- Purpose: one of four legs under a toy quadcopter, which weighs 138 g loaded.
- Datum: floor under the aircraft's centre; x outward along the leg, z up.
- Socket in the belly: mouth at z 54, from x 29.4 to 50.4, 6.4 mm wide with a rounded outer end; 7.5 mm deep, tapering 0.7° a side. Its roof has a pilot for a 1.4 mm screw at x 33.
- A body screw with a 3.2 mm head sits above the roof at x 39.5. It must stay reachable from below with the leg in place.
- A lamp hangs to z 56.5 between x 52 and 68; stay below it.
- The foot touches the floor at least 70 mm out, for a steady stance.
- Worst load: a 1 m fall onto one foot, 1.4 J.
- Light, and no slides in the mould. 400,000 a year.

A fall onto one foot asks for toughness before stiffness, so the leg is PA6. A solid one would be heavy and would sink, so it is a channel with 1.2 mm walls, open on the inner side.

The leg leans outward all the way down. Its open side therefore faces the floor as well, and one core draws the channel and the hollow root straight downward. An open channel twists easily; thin cross ribs every 4 mm tie its flanks together.

The root fills the socket with 0.1 mm of play all round, so the socket takes knocks from the side. A push straight up on the foot loads the screw too: the root tips about its outer end at x 50, and the screw at x 33 must hold the inner end in. With the foot at x 81 it pulls with 31 / 17 = 1.8 times the force on the foot. Nothing here shows that its thread survives the 1 m fall; drop the first legs, screwed into a belly weighted to 138 g, from 1 m onto one foot before the series starts. A second hole, 3.4 mm across, lets the body screw and its driver pass.

The leg widens from 6.2 mm at the top to about 7.4 at the floor. The foot spreads to 10.6 mm and stands between 77 and 86 mm from the centre. A shallow crease runs down each flank; outside it the leg is set in by 0.25 mm, which leaves the flanks 0.95 mm thick there.

The model, in build123d:

```python
"""Leg."""

import math
from build123d import *

DRAFT = 0.7
SMALL_CLEAR = 1.6
SHELL_SCREWS = [(39.5, 5.5), (71, 2)]
WELL_D = 3.5
LEG_ROWS = [(54, 50.3, 29.5), (51, 53.3, 32.5), (46, 57.5, 42), (40, 62, 51), (33, 67, 58.5), (23, 73.2, 66), (12, 78.6, 72.3), (0, 82.8, 76.6)]
LEG_TOP = LEG_ROWS[0][0]
LEG_HALF, LEG_WALL, TOE, FOOT_HALF, FOOT_H = 3.1, 1.2, 85.6, 5.3, 2.6
LEG_CREASE, CREASE_DEEP = [(50, 53.5), (52.6, 49.5), (54, 44.2), (57, 39.5), (61, 34.8), (71, 18.4), (76.5, 5)], 0.25   # from the centre, height
LEG_SCREW = 33
TENON_H = 7.5
LEG_RIBS = range(43, 68, 4)


def rod(x, y, z0, z1, d):
    return Solid.make_cylinder(d / 2, abs(z1 - z0), Plane((x, y, min(z0, z1))))


def block(x0, x1, y0, y1, root, tip, draft=DRAFT):
    """A rib, pad or pocket along z, sized at its tip and drafted toward its root."""
    more = abs(tip - root) * math.tan(math.radians(draft))
    (x0, x1), (y0, y1) = sorted((x0, x1)), sorted((y0, y1))
    wedge = Solid.make_wedge(x1 - x0, abs(tip - root), y1 - y0, -more, -more, x1 - x0 + more, y1 - y0 + more)
    return Plane((x0, y1 if root > tip else y0, tip), x_dir=(1, 0, 0), z_dir=(0, -1 if root > tip else 1, 0)).location * wedge


def level(rows, x):
    """Height at x of a smooth curve through rows, which starts level."""
    pts = [(-rows[1][0], rows[1][1]), *rows, (2 * rows[-1][0] - rows[-2][0], 2 * rows[-1][1] - rows[-2][1])]
    k = max(i for i in range(1, len(pts) - 2) if pts[i][0] <= x)
    (x0, z0), (x1, z1), (x2, z2), (x3, z3) = pts[k - 1:k + 3]
    t, a, b = (x - x1) / (x2 - x1), (z2 - z0) / (x2 - x0) * (x2 - x1), (z3 - z1) / (x3 - x1) * (x2 - x1)
    return z1 + a * t + (3 * (z2 - z1) - 2 * a - b) * t ** 2 + (a + b - 2 * (z2 - z1)) * t ** 3


def tenon(more, low, high):
    """A leg's root, more larger all round, between two heights over its shoulder; z from the floor."""
    _, outer, inner = LEG_ROWS[0]
    return Solid.make_loft([leg_section(LEG_TOP + z, outer + grown, inner - grown, LEG_HALF + grown) for z in (low, high) for grown in [more - z * math.tan(math.radians(DRAFT))]], ruled=True)


def leg_section(z, outer, inner, half):
    nose = [Vector(outer - half * 0.8, -half, z), Vector(outer, 0, z), Vector(outer - half * 0.8, half, z)]
    return Wire([Edge.make_three_point_arc(*nose), *Wire.make_polygon([nose[2], (inner, half, z), (inner, -half, z), nose[0]], close=False).edges()])


def leg_body(inset=0.0):
    """The leg before its inner face is cut; with an inset, the channel in it."""
    return Solid.make_loft([leg_section(z - inset, outer - inset * (0.6 + 0.4 * (z < 30)), inner - 14 - inset, LEG_HALF - inset + (LEG_TOP - z) * 0.011) for z, outer, inner in LEG_ROWS])


def leg_arch(lift=0.0):
    """All that lies inside and under the leg's inner face."""
    line = [Vector(inner + lift, -40, z + lift) for z, _, inner in LEG_ROWS[1:]]
    corners = [line[-1], (line[-1].X, -40, -40), (-20, -40, -40), (-20, -40, LEG_TOP + 0.4 - 2 * lift), (LEG_ROWS[0][2] + lift, -40, LEG_TOP + 0.4 - 2 * lift), (LEG_ROWS[0][2] + lift, -40, LEG_TOP - 2 + lift), line[0]]
    return Solid.extrude(Face(Wire([Edge.make_spline(line), *Wire.make_polygon(corners, close=False).edges()])), (0, 80, 0))


def leg_hollow(inset):
    """The channel and the room in the root, less the cross ribs that keep the channel from twisting open."""
    arch = [(inner, z) for z, _, inner in LEG_ROWS]
    ribs = [block(x - 0.32, x + 0.32, -FOOT_HALF, FOOT_HALF, LEG_TOP + TENON_H, level(arch, x) - 2, 0.5) for x in LEG_RIBS]
    return (leg_body(inset) + tenon(-inset, -3, TENON_H - inset)).cut(*ribs)


def leg_relief():
    """Outside a crease down each flank, the leg's back is set in a little."""
    line = [Vector(x, -FOOT_HALF, z) for x, z in LEG_CREASE]
    corners = [line[-1], (TOE, -FOOT_HALF, line[-1].Z + 1), (TOE, -FOOT_HALF, line[0].Z), line[0]]
    back = Solid.extrude(Face(Wire([Edge.make_spline(line), *Wire.make_polygon(corners, close=False).edges()])), (0, 2 * FOOT_HALF, 0))
    return back - leg_body(CREASE_DEEP)


heel, top = LEG_ROWS[-1][2] - 3, LEG_TOP + TENON_H
with BuildPart() as part:
    add([leg_body() - leg_relief(), Solid.make_loft([leg_section(0, TOE, heel, FOOT_HALF), leg_section(FOOT_H / 2, TOE - 0.1, heel, FOOT_HALF - 0.1), leg_section(FOOT_H, TOE - 1.6, heel, FOOT_HALF - 1)], ruled=True)])
    add(leg_arch(), mode=Mode.SUBTRACT)
    # The root plugs into the belly; it has a hole for its own screw, and one through which the shell's screw is reached
    add(tenon(0, 0, TENON_H))
    add([leg_hollow(LEG_WALL), rod(LEG_SCREW, 0, top - 2, top, SMALL_CLEAR), rod(SHELL_SCREWS[0][0], 0, top - 2, top, WELL_D - 0.1)], mode=Mode.SUBTRACT)

result = part.part
```
